When a turn-over hand is exchanged in a lathe, its rotary table must go back square to the machine. This part stays on the ledge as the table's rear stop.

- The table's rear face is straight, 127 mm long and centred on the swing axis. Touch at least 100 mm of it.
- Ledge threads: two M6, 12.5 mm behind that face, 20 mm left and 120 mm right of the swing axis.
- The stop must be adjustable by a fraction of a degree before it is tightened.
- A switch groove in the table's rear face opens from 10.5 mm above the ledge and must stay free.
- The ledge is clear from 60 mm left to 165 mm right, and 30 mm behind the table.
- Side push up to 200 N, with coolant and chips.

200 are needed a year.

A straight edge that can be turned slightly before clamping is all this needs, so I saw it from bright flat bar, 25 x 10 mm, in C45, and blacken it. The bar's drawn edge is the stop face; only ends, chamfers and holes are machined.

At 25 mm wide, its edge meets the table when the holes are on its centre line. At 10 mm high it stays just under the switch groove. It is 200 mm long with the holes 140 mm apart and 30 mm from the ends, so it can be fitted either way round. It touches the table over 113 mm.

The holes are 6.6 mm for M6. That play lets the bar turn by about a quarter of a degree while it is set to the spindle. Counterbores 6.5 mm deep sink the heads, where chips would otherwise catch, and leave 3.5 mm of steel under them.

CAD program (build123d, mm):

```python
"""Base bar. The origin is on the ledge, midway between the two threads: 50 mm right of the swing axis and 12.5 mm behind the table's rear face. x runs right, y back, z up."""

import math
from typing import NamedTuple
from build123d import *

UP = (0, 0, 1)
ON_BASE = (Align.CENTER, Align.CENTER, Align.MIN)
BREAK, LEAD = 0.3, 0.5  # chamfers of the counterbores' mouths, and of the bar's top edges
PITCH = {2: 0.4, 4: 0.7, 5: 0.8, 6: 1, 8: 1.25, 10: 1.5}  # ISO metric coarse
DRILL_POINT, JIG_POINT = 140, 118


class Holes(NamedTuple):
    """Like holes in one face: drilled, reamed or tapped to d for depth, with a counterbore (d, depth) or a countersink (d)."""
    kind: str
    d: float
    depth: float
    facing: tuple
    points: list
    through: bool = False
    flat: bool = False
    counterbore: tuple = None
    sink: float = None
    sink_angle: float = 90
    fine: float = None
    jig: bool = False

    @property
    def pitch(self):
        return self.fine or PITCH[self.d]

    @property
    def drill_d(self):
        under = self.pitch if self.kind == "tap" else 0.5 if self.d > 13 else 0.2
        return self.d if self.kind == "drill" else round(self.d - under + 0.001, 1)

    @property
    def drill_depth(self):
        spare = 0 if self.through or self.jig or self.kind == "drill" else 1.5 * self.pitch + 0.2 if self.kind == "tap" else 0.6
        return self.depth + spare

    @property
    def point(self):
        return 0 if self.flat else self.drill_d / 2 / math.tan(math.radians((JIG_POINT if self.jig else DRILL_POINT) / 2))

    @property
    def mouth(self):
        top = self.counterbore[0] if self.counterbore else self.d
        return self.sink if self.sink is not None else top + 2 * BREAK if top > 2.5 else 0


def both(size):
    return -size, size


BAR_L = 200
BAR_W = 25
BAR_H = 10
BAR_HOLES = Holes("drill", 6.6, BAR_H, UP, [(x, 0, BAR_H) for x in both(70)], through=True, counterbore=(11, 6.5))


def section(points):
    """A half section about z through (radius, z) points."""
    with BuildSketch(Plane.XZ) as sketch:
        with BuildLine():
            Polyline(*points, close=True)
        make_face()
    return sketch.sketch


def hole_shape(holes):
    r, pilot, mouth = holes.d / 2, holes.drill_d / 2, holes.mouth / 2
    top = holes.counterbore[0] / 2 if holes.counterbore else r
    points = [(0, 0)] + ([(mouth, 0), (top, (top - mouth) / math.tan(math.radians(holes.sink_angle / 2)))] if mouth else [(top, 0)])
    if holes.counterbore:
        points += [(top, -holes.counterbore[1]), (r, -holes.counterbore[1])]
    points.append((r, -holes.depth))
    if holes.drill_depth > holes.depth:
        points += [(pilot, -holes.depth), (pilot, -holes.drill_depth)]
    with BuildPart() as shape:
        revolve(section(points + [(0, -holes.drill_depth - (0 if holes.through else holes.point))]), Axis.Z)
    return shape.part


def mouths(holes, below=0):
    """Places at the holes' mouths, or so far below them, with z pointing out."""
    return [Plane(Vector(p) - Vector(holes.facing) * below, z_dir=holes.facing).location for p in holes.points]


def drill(*sets):
    for holes in sets:
        shape = hole_shape(holes)
        with Locations(*mouths(holes)):
            add(shape, mode=Mode.SUBTRACT)


with BuildPart() as bar:
    Box(BAR_L, BAR_W, BAR_H, align=ON_BASE)
    chamfer(bar.faces().sort_by(Axis.Z)[-1].edges(), LEAD)
    drill(BAR_HOLES)

result = bar.part
```
